The rubber impeller of our waste pump would wear away the moulded floor of its chamber. Put something durable between them.

Datum: the chamber's floor, on the shaft's axis; angles run anticlockwise from 3 o'clock, seen from the open end.

- At the floor the chamber is a circle of 24.8 mm radius, cut off on one side by a flatter arc: 27.8 mm radius, centred 8 mm from the axis at 63°.
- The chamber is 23 mm deep, and the impeller needs 22 mm of it.
- The shaft is 10 mm in diameter and turns at 2,800 rpm.
- The impeller presses with about 26 N. Its hub end is recessed to 18 mm diameter.
- The shaft seal behind the floor needs liquid for its lip.
- The part must not turn, and should lift out when worn.

Sewage and salt water; 20,000 a year.

The depth leaves exactly 1 mm, so this is a sheet part: stainless 316 against sewage and salt, blanked and pierced in one die stroke, then deburred so that no burr cuts the rubber, and passivated.

Its outline follows the chamber 0.15 mm inside the wall at the floor. The flatter side does the locking. A plate that is not round cannot turn in a hole of its own shape, so there are no screws or pins, and it lifts out by hand. The moment is small anyway: 26 N at a friction of 0.1 and about 18 mm radius is 0.05 N·m.

The centre hole is 12 mm. That clears the shaft by 1 mm all round and lets liquid through to the seal, yet stays well inside the 18 mm recess, so the impeller rubs on unbroken steel.

The part in CadQuery (millimetres):

```python
"""Small wear plate."""

from math import cos, radians, sin
import cadquery as cq

PLATE_T = 1
BORE_R = 25
CAM_R, CAM_LIFT, CAM_ANGLE = 28, 5, 243  # displaces 14.7 cm3 a turn, 41 L/min at 2800 rpm
SHAFT_D = 10


def polar(r, angle):
    return r * cos(radians(angle)), r * sin(radians(angle))


def bore_outline(height, inset=0.0):
    """The round bore, narrowed between outlet and inlet by the cam that folds the vanes."""
    cam = (
        cq.Workplane("XY")
        .moveTo(*polar(BORE_R - CAM_LIFT - CAM_R, CAM_ANGLE))
        .circle(CAM_R - inset)
        .extrude(height)
    )
    return cq.Workplane("XY").circle(BORE_R - inset).extrude(height).intersect(cam)


shaft_hole = cq.Workplane("XY").circle(SHAFT_D / 2 + 1).extrude(PLATE_T)
plate = bore_outline(PLATE_T, 0.35).cut(shaft_hole)

result = plate
```
